Floor of a roller's engine half, underside 548 above ground. X from the steering axis, Y from the middle, mm.

Edges: side frames at Y ±284; bulkhead at X 48, slanting back 45° from Y ±195; end plate at X 974; corner panels from (932, 284) to (974, 242).

Carries:
- Engine feet, M10: X 330 and 620, Y ±185
- M8 units: (760, ±107), (885, ±62), (393 and 557, 222), (388 and 432, −247)

Passing through:
- Steering-eye spigots Ø32: (198, ±140)
- Cylinder hoses, swinging within 40 × 60: (135, ±140)
- Link pin head Ø32: (142, 0)
- Joint hoses, 90 × 58: (113, ±61)
- Beam hoses, 190 × 118: (528, 0)
- Tail pipe Ø38: (890, 205)
- M22 drain: (925, −105)

Each steering cylinder pushes 8.4 kN, 49 below the underside. 400 yearly.

The steering eyes set the thickness. The plate bends about its mid-plane, 55 mm above the push: 8.4 kN × 55 mm is 0.46 kN m, and the cylinder hoses' opening lies close by, so I let a 100 mm strip on one side take it all. In 12.7 mm plate that gives about 170 MPa; 9.5 mm would see 300, too near the 355 of S355 for a load that keeps reversing.

The same thickness gives the M8 screws 12.7 of thread, so no nuts are needed in a crowded bay. The engine's M10 holes are plain, 11 wide.

The plate is plasma-cut, then drilled and tapped in a jig, and welded into the frame. Openings are kept apart: 13 mm of steel stand between the link pin's hole and each joint-hose opening. Spigots and pin get 34 mm holes, the tail pipe 52 and the drain 22.5. The hose openings have rounded corners, of 8 to 15.

The model, in CadQuery:

```python
"""Front deck."""

import cadquery as cq

T6 = 6.35
T10 = 9.53
T13 = 12.7
CLEAR = {3: 3.4, 4: 4.5, 5: 5.5, 6: 6.6, 8: 9, 10: 11, 12: 13.5, 14: 15.5, 16: 17.5, 20: 21}  # ISO 273
PANEL_HOLE = 22.5  # IEC 60947-5-1
AXLE_X = 500
BODY_Y = 300
END_X = 990
FACE_X = 42
BEND_X = {"front": 145, "rear": 176}
FLAT_Y = {"front": 197, "rear": 100}
FRAME_Y = BODY_Y - T6 - T10
END_PLATE_X = END_X - T6 - T10
LINK_L = 142
EYE_X = 198
EYE_Y = 140
EYE_SPIGOT_HOLE = 34
CYLINDER_WAY_AT, CYLINDER_WAY = (135, EYE_Y), (46, 66)
ENGINE_FEET = [(x, y) for x in (330, 620) for y in (-185, 185)]
TAIL_PIPE = (890, 205)
BRACKET_Y = {1: 250, -1: 275}  # on the right, the bottle leaves the engine's oil filter room to unscrew
FILTER_X = 475
BOTTLE_X = 410
DIVIDER_X = 720
SPLICE_X = 885
BLOCK_L = 80
BLOCK_Y = 95
HOSE_WAY_AT = (113, 61)
HOSE_WAY = (94, 62)
DRAIN_AT = {"front": (925, -105), "rear": (915, 170)}
BEAM_WAY_X = AXLE_X + 28
BEAM_WAY = (196, 124)
SIDES = (1, -1)


def windows(points, size, radius):
    """Tools for rounded rectangular openings through the deck."""
    return cq.Workplane("XY").pushPoints(points).rect(*size).extrude(T13).edges("|Z").fillet(radius)


def cheek_face(half, side=1):
    """The bulkhead's slanted cheek: X runs outward along it from the bend at the flat, Z is its outward normal."""
    way = cq.Vector(BEND_X[half] - FACE_X, side * (BODY_Y - FLAT_Y[half]), 0).normalized()
    return cq.Vector(FACE_X, side * FLAT_Y[half], 0), way, cq.Vector(-abs(way.y), side * way.x, 0)


def deck_blank(half):
    start, way, normal = cheek_face(half)
    inner = start - normal * T6
    knee = inner + way * ((FACE_X + T6 + 1 - inner.x) / way.x)
    shoulder = inner + way * ((FRAME_Y - inner.y) / way.y)
    side = [(knee.x, knee.y - 5), (knee.x + 5 * way.x, knee.y + 5 * way.y), (shoulder.x, FRAME_Y), (905, FRAME_Y), (964, 225), (END_PLATE_X, 225), (END_PLATE_X, 78), (END_PLATE_X - 14, 78)]
    return (
        cq.Workplane("XY")
        .polyline([(x, -y) for x, y in side] + side[::-1])
        .close()
        .extrude(T13)
        .cut(windows([(HOSE_WAY_AT[0], s * HOSE_WAY_AT[1]) for s in SIDES], HOSE_WAY, 8))  # the hoses' way to the joint
        .cut(windows([(BEAM_WAY_X, 0)], BEAM_WAY, 15))  # the hoses' way to the beam
        .faces(">Z")
        .workplane(origin=(0, 0, 0))
        .pushPoints([(EYE_X, EYE_Y), (EYE_X, -EYE_Y)])
        .hole(EYE_SPIGOT_HOLE)
        .pushPoints([DRAIN_AT[half]])
        .hole(PANEL_HOLE)
    )


def bracket_bolts(x, side, length):
    return [(x + way * (length / 2 - 18), side * (BRACKET_Y[side] - 28)) for way in SIDES]


def block_bolts(x):
    return [(x + BLOCK_L / 2, side * (BLOCK_Y + 12)) for side in SIDES]


FILTER_BRACKET_L, BOTTLE_BRACKET_L = 200, 80
SPLICE_BOLTS = [(SPLICE_X, -62), (SPLICE_X, 62)]

deck = (
    deck_blank("front")
    .cut(windows([(CYLINDER_WAY_AT[0], s * CYLINDER_WAY_AT[1]) for s in SIDES], CYLINDER_WAY, 12))  # the cylinders' ports swing in these
    .faces(">Z")
    .workplane(origin=(0, 0, 0))
    .pushPoints([(LINK_L, 0)])
    .hole(34)  # for the link's pin
    .pushPoints([TAIL_PIPE])
    .hole(52)
    .pushPoints(ENGINE_FEET)
    .hole(CLEAR[10])
    .pushPoints(block_bolts(DIVIDER_X) + SPLICE_BOLTS + bracket_bolts(FILTER_X, 1, FILTER_BRACKET_L) + bracket_bolts(BOTTLE_X, -1, BOTTLE_BRACKET_L))
    .hole(8)
)

result = deck
```
